Two flat frame plates of a camera drone lie 30 mm apart, and at the nose a pair of uprights must tie them together; this is the left one. Take as datum its inboard face at the lower plate's front edge. The lower plate offers fixing points 7, 49 and 110 mm aft, and the upper plate 26 and 55 mm aft, all 8 mm outboard. All take M3 screws from above: the lower ones find their thread in or beneath the lower plate, and the upper plate has plain holes. Safety ropes come up through the lower plate 20 and 34 mm aft, 7 mm outboard, and screw heads begin 14 mm outboard. The cameras hung below weigh 0.6 kg; in a 10 g landing each upright takes 30 N. The upper plate goes on last, with no access to nuts between the plates. Mass matters, and 100 are needed a year.

The part has to link two plates and leave room for ropes and screw heads, so I make it a channel open outboard, 117 mm long. It is laser-cut and bent from 1 mm 5052, which takes the 1 mm inside bend.

The flanges are cut back to separate 14 mm lugs, 13 mm wide. That leaves 28 mm free between the front and middle feet for the ropes. The upper lugs have 4.2 mm holes for clinch nuts, because nobody can hold a nut once the upper plate is on. The feet have plain 3.4 mm holes.

Four 16 mm holes lighten the upright. Where it is 25 mm high they leave 9 mm² of metal, so 30 N gives 3.3 MPa in shear. The lugs are the weaker place: should one take all 30 N at its screw, 6 mm from the bend, the 180 N mm on its 14 x 1 mm section give 77 MPa, under half of the 160 MPa at which 5052-H32 yields. The middle foot lies under an upper lug; its screw is turned with a short angled key from the open side.

The model, in CadQuery:

```python
"""Left nose web. X runs outboard from its inboard face, Y aft and Z up from the lower plate; that plate's front edge lies at Y = -311."""

import cadquery as cq

CLEAR = {2: 2.4, 2.2: 2.6, 2.5: 2.9, 2.9: 3.4, 3: 3.4, 4: 4.5}  # clearance holes
CLINCH_HOLE = 4.2  # M3
FRAME_GAP = 30
WEB_T, WEB_BEND, WEB_FLANGE, WEB_SCREW, LUG_L, WEB_HOLE = 1, 1, 13, 8, 14, 16
WEB_RELIEF = WEB_BEND + 1.5 * WEB_T
ends, feet, lugs, holes = (-311, -194), (-304, -262, -201), (-285, -256), (-292, -268, -244, -220)

t, r, w, h = WEB_T, WEB_BEND, WEB_FLANGE, FRAME_GAP
front, length = ends[0], ends[1] - ends[0]

inside = (
    cq.Workplane("XY", origin=(t, front, t))
    .box(w, length, h - 2 * t, centered=False)
    .edges("|Y and <X")
    .fillet(r)
)
channel = (
    cq.Workplane("XY", origin=(0, front, 0))
    .box(w, length, h, centered=False)
    .edges("|Y and <X")
    .fillet(r + t)
    .cut(inside)
)

blank = cq.Workplane("XY", origin=(0, front, WEB_RELIEF)).box(t, length, h - 2 * WEB_RELIEF, centered=False)
for z, row in zip((0, h / 2), (feet, lugs)):
    for y in row:
        flange = (
            cq.Workplane("XY", origin=(0, y - LUG_L / 2, z))
            .box(w, LUG_L, h / 2, centered=False)
            .edges("|Z and >X")
            .fillet(3)
        )
        blank = blank.union(flange)
channel = channel.intersect(blank)

web_holes = cq.Workplane("YZ").pushPoints([(y, h / 2) for y in holes]).circle(WEB_HOLE / 2).extrude(t)
foot_holes = cq.Workplane("XY").pushPoints([(WEB_SCREW, y) for y in feet]).circle(CLEAR[3] / 2).extrude(t)
lug_holes = (
    cq.Workplane("XY")
    .workplane(offset=h - t)
    .pushPoints([(WEB_SCREW, y) for y in lugs])
    .circle(CLINCH_HOLE / 2)
    .extrude(t)
)

result = channel.cut(web_holes).cut(foot_holes).cut(lug_holes)
```
